In a robot's wrist, this part joins a reducer's output to the turning wrist body and backs up the main bearing between them. Datum is the output's end face, positive toward the wrist. The output is 80 mm in diameter with twelve M6 threads on a 50 mm circle; it stands 3 mm out of the reducer's fixed case, which is 113 mm in diameter there, and a 1 mm shim lies on it. The bearing's inner ring, 100 mm bore, runs from +2 to +18 mm, and the steel ring behind it is pressed on by the aluminium wrist body, whose face is at +10. A 20 mm shaft passes through the middle and needs a 20 x 28 x 6 mm seal against the wrist's oil. The room around is 130 mm wide. Screws at 14 kN each run from the wrist body into the output and carry a peak of 390 N m. One goes into each of 300 robots a year.

Twelve screws at 14 kN can press the bearing ring onto this disc with up to 168 kN. On a shoulder 5 mm wide that is 168,000 / 1,650 = 102 MPa, which steel takes without settling, so I turn the disc from C45 bar.

A collar of 110 mm gives the ring a 5 mm shoulder at +2. The 99.98 mm seat ends at +9.9, which is 0.1 short of the wrist body, so the screws clamp the ring before the faces meet.

On the other side an 80 mm recess, 3 mm deep, holds the shim and centres the disc on the output over 2 mm. Twelve 6.6 mm holes pass the screws, whose friction holds 12 x 14,000 x 0.15 x 0.025 = 630 N m. The seal has a 28 mm bore with a 24 mm step behind it.

The model, in CadQuery:

```python
"""Hub disc. The end face of the reducer's output, the datum, lies at z = 30; z points toward the wrist."""

import cadquery as cq

SLIDE = 0.01  # clearance of a sliding fit, for rings and hubs that go together where no tool can back them
LEAD_IN = 0.3

# wrist gear
GEAR_LENGTH, GEAR_OVER = 42, 12
GEAR_OUTPUT = 80
BOLT_CIRCLE, BOLTS = 50, 12
BOLT_CLEAR = 6.6  # M6
WRIST_PILOT_DEPTH = 2

ROOT_SEAT = 32
NIP, SHIM_T = 0.1, 1
A4_BEARING = (100, 140, 16)
A4_SEAL = (110, 130, 8)
MIDDLE_SEAL = (20, 28, 6)
MIDDLE_BORE = 24
HUB_DISC_T = 10
HUB_D = A4_BEARING[0] - 2 * SLIDE

A4_OUTPUT = GEAR_LENGTH - GEAR_OVER
MIDDLE_SEAL_AT, HUB_DISC_END = A4_OUTPUT + HUB_DISC_T - 2, A4_OUTPUT + HUB_DISC_T - NIP
START = A4_OUTPUT - WRIST_PILOT_DEPTH

# seal flange and bearing hub
body = (
    cq.Workplane("XY", origin=(0, 0, START))
    .circle(A4_SEAL[0] / 2)
    .extrude(ROOT_SEAT - START)
    .edges("%CIRCLE")
    .chamfer(LEAD_IN)
    .faces(">Z")
    .workplane()
    .circle(HUB_D / 2)
    .extrude(HUB_DISC_END - ROOT_SEAT)
)

# pilot recess, seal seat and middle bore
body = (
    body.faces("<Z")
    .workplane()
    .hole(GEAR_OUTPUT, A4_OUTPUT + SHIM_T - START)
    .faces(">Z")
    .workplane()
    .hole(MIDDLE_SEAL[1], HUB_DISC_END - (MIDDLE_SEAL_AT - MIDDLE_SEAL[2]))
    .faces(">Z")
    .workplane()
    .hole(MIDDLE_BORE)
)

# lead-in chamfers
body = body.edges(cq.selectors.RadiusNthSelector(0)).chamfer(LEAD_IN)
body = body.faces(">Z").edges().chamfer(LEAD_IN)
body = body.faces("<Z").edges(cq.selectors.RadiusNthSelector(0)).chamfer(LEAD_IN)

# output screws
result = (
    body.faces(">Z")
    .workplane(origin=(0, 0, HUB_DISC_END))
    .polarArray(BOLT_CIRCLE / 2, 0, 360, BOLTS)
    .hole(BOLT_CLEAR)
)
```
